We need 3,000 front covers a year for the upper body of an indoor robot: half round, radius 250 at the foot, 199 at the waist and 221 at the top. Counting z from the floor plate and y forward from the axis, M5 studs stand 7 high at (±205, 95) and (±139, 178), a head plate at z = 587 has M4 threads at (±173, 92) and (0, 196) and is notched 28 wide from 7 in front of each to its edge, the lid crosses the axis at z = 614 and falls 2.5 degrees to the front, and a back shell's 1.5 mm tongue, 2.3 under the surface, reaches 3 past y = 0. It holds a bonded hatch frame, at most 268 × 297 where it passes the shell, centred at z = 417 and a 46 mm camera window at z = 135 whose back lies at y = 214, leaves a laser's view open below z = -8 where y exceeds 20, clears a lower cover whose edge lies at z = -17.5, and sees 25 K of warming on an aluminium frame.

Over the 585 mm between its fixings, ABS grows about 1 mm more than the aluminium frame in 25 K, so only one end may be fixed.

- **Fixing:** three tabs are screwed to the head plate. Four foot tabs have 6 mm holes over the 5 mm studs and float 2.5 above the floor plate.
- **Process:** moulded ABS, opened toward the front, with its tab holes drilled in a jig, then painted. The edge gate is on the lip of the laser's slit.
- **Wall 4:** a rebate at the side seams leaves a 1.7 mm lip outside the back shell's tongue.
- **Hatch opening:** 0.3 mm larger than the frame all round for bonding, and widened by 1 degree so that it releases.
- **Camera port:** a recess with a 3 mm floor seats the window. Its 38 mm bore leaves a ledge 4 mm wide for the glue.

The part in build123d (millimetres):

```python
"""Upper front shell. Here z counts from the ground: the top of the floor plate, the brief's z = 0, lies at 320."""

import math
from functools import cache
from build123d import *

UP = (Align.CENTER, Align.CENTER, Align.MIN)
FAR = 300  # a distance from the axis that lies outside the robot
CLEAR = {3: 3.4, 4: 4.5, 5: 5.5}  # clearance holes, ISO 273 medium
BASE_R = 260
PROFILE = [(BASE_R, 20), (BASE_R, 250), (194, 600), (228, 1008)]  # radius and height of foot, hip, waist and head
BLEND = 600  # radius at hip and waist
WALL = 4
DRAFT = 1
SEAM = 0.4
SPLIT_Z = 305  # lower shells meet upper shells, level with the laser
SLIT_H, SLIT_END_Y = 14, 20
LAP_L = 3
REBATE_DEPTH = 1.7
SPLIT_GAP = 2.5
TAB_W = 24
TAB_T = 2.5
TAB_SEAT = 8
TAB_NOSE = 7
TAB_DRAFT = 0.7
LID_Z = 934
LID_SLOPE = 2.5
HATCH_W = 260
HATCH_H = 290
HATCH_Z = 737
HATCH_CORNER = 8
SURROUND_T = 3
PORT_Z, PORT_D, PORT_SEAT_Y, PORT_BORE = 455, 46, 214, 38  # the window is clear, and the black camera fills the bore; each lens sees 96 degrees
FLOOR_Z = 315
PLATE_T = 5
HEAD_Z = 902
FLOOR_TOP = FLOOR_Z + PLATE_T
HEAD_TOP = HEAD_Z + PLATE_T
FLOOR_TAB_Z = FLOOR_TOP + SPLIT_GAP
HOOK_HOLE = 6


def polar(radius, bearing):
    return radius * math.cos(math.radians(bearing)), radius * math.sin(math.radians(bearing))


def tan(degrees):
    return math.tan(math.radians(degrees))


FLOOR_TABS = [polar(226, a) for a in (25, 52, 128, 155)]
HEAD_TABS = [polar(196, a) for a in (28, 152, 90)]
LID_PLANE = Plane(Location((0, 0, LID_Z), (-LID_SLOPE, 0, 0)))


@cache
def outline(depth=0):
    """Half of the body's side view, depth under the skin."""
    corners = [(r - depth, z) for r, z in PROFILE]
    with BuildSketch() as half:
        with BuildLine():
            FilletPolyline(*corners, radius=BLEND)
            Polyline(corners[-1], (0, corners[-1][1]), (0, corners[0][1]), corners[0])
        make_face()
    return half.sketch


@cache
def skin(depth=0):
    with BuildPart() as body:
        with BuildSketch(Plane.XZ):
            add(outline(depth))
        revolve(axis=Axis.Z)
    return body.part


def facing(way, x, y, z):
    """A plane whose z points to the front (1) or the back (-1), and whose y points up."""
    return Plane((x, y, z), (-way, 0, 0), (0, way, 0))


def tunnel(width, height, corner, z, y0, y1, draft=0):
    """A rounded block along y, of these sizes at y0, that widens toward y1."""
    grow = abs(y1 - y0) * tan(draft)
    with BuildPart() as block:
        with BuildSketch(facing(1 if y0 > y1 else -1, 0, y1, z)):
            RectangleRounded(width + 2 * grow, height + 2 * grow, corner + grow)
        extrude(amount=abs(y1 - y0), taper=draft)
    return block.part


def peg(plane, diameter, length, draft=0):
    """A round post from the plane along its z, which widens by the draft."""
    with BuildPart(plane) as post:
        if draft:
            Cone(diameter / 2, diameter / 2 + length * tan(draft), length, align=UP)
        else:
            Cylinder(diameter / 2, length, align=UP)
    return post.part


def half_space(way, z0, z1, y=0):
    """All in front of y (1) or behind it (-1), between two heights."""
    with BuildPart() as room:
        with Locations((0, y + way * FAR, z0)):
            Box(3 * FAR, 2 * FAR, z1 - z0, align=UP)
    return room.part


def seam_strip(depths, y0, y1, z0, z1):
    """Strips up both side seams, between two depths under the skin."""
    with BuildPart() as strips:
        with BuildSketch(Plane.XZ.offset(-y1)):
            add(outline(depths[0]))
            add(outline(depths[1]), mode=Mode.SUBTRACT)
            with Locations((0, (z0 + z1) / 2)):
                Rectangle(2 * FAR, z1 - z0, mode=Mode.INTERSECT)
        extrude(amount=y1 - y0, dir=(0, -1, 0))
        mirror(about=Plane.YZ)
    return strips.part


def rebate(z0, z1):
    return seam_strip((REBATE_DEPTH, 2 * WALL), -1, LAP_L + SEAM, z0, z1)


def tabs(points, z, flat=TAB_SEAT):
    """Level tabs that reach along y from each screw or stud to the wall: a flat seat, then a root with draft."""
    with BuildPart() as ears:
        for x, y in points:
            with BuildSketch(facing(1 if y > 0 else -1, x, y, z + TAB_T / 2).offset(flat / 2)) as section:
                Rectangle(TAB_W, TAB_T)
            seat = extrude(section.sketch, amount=-flat)
            extrude(seat.faces().sort_by(Axis.Y)[0 if y > 0 else -1], amount=TAB_NOSE - flat / 2, taper=3)
            extrude(section.sketch, amount=100, taper=-TAB_DRAFT)
        add(skin(WALL - 0.5), mode=Mode.INTERSECT)
    return ears.part


def tab_holes(points, z, diameter=CLEAR[4]):
    return [peg(Plane((x, y, z - 1)), diameter, TAB_T + 2) for x, y in points]


def hatch_way(depth=0):
    return tunnel(HATCH_W + 2 * depth, HATCH_H + 2 * depth - 2, HATCH_CORNER + depth, HATCH_Z, 110, FAR, DRAFT)


def camera_port(depth=0):
    return peg(facing(1, 0, PORT_SEAT_Y - depth, PORT_Z), PORT_D + SEAM + 2 * depth, 90, 2)


def lidar_slit():
    with BuildPart() as slit:
        with Locations((0, SLIT_END_Y + FAR / 2, SPLIT_Z)):
            Box(2 * FAR, FAR, SLIT_H)
        fillet(slit.edges().filter_by(Axis.X).group_by(Axis.Y)[0], 5)
    return slit.part


drilled = True

with BuildPart() as port:
    add(camera_port(SURROUND_T))
    add(skin(WALL / 2), mode=Mode.INTERSECT)
with BuildPart() as shell:
    add(skin())
    add(skin(WALL), mode=Mode.SUBTRACT)
    add(half_space(1, SPLIT_Z, LID_Z + 30, SEAM), mode=Mode.INTERSECT)
    split(bisect_by=LID_PLANE, keep=Keep.BOTTOM)
    add(port.part)
    add([lidar_slit(), hatch_way(SURROUND_T + 0.3), camera_port(), rebate(SPLIT_Z - 1, LID_Z + 1)], mode=Mode.SUBTRACT)
    add(peg(facing(1, 0, PORT_SEAT_Y - SURROUND_T - 1, PORT_Z), PORT_BORE, SURROUND_T + 2), mode=Mode.SUBTRACT)
    add(tabs(FLOOR_TABS, FLOOR_TAB_Z, flat=1))
    add(tabs(HEAD_TABS, HEAD_TOP))
    if drilled:
        add(tab_holes(FLOOR_TABS, FLOOR_TAB_Z, HOOK_HOLE) + tab_holes(HEAD_TABS, HEAD_TOP), mode=Mode.SUBTRACT)

result = shell.part
```
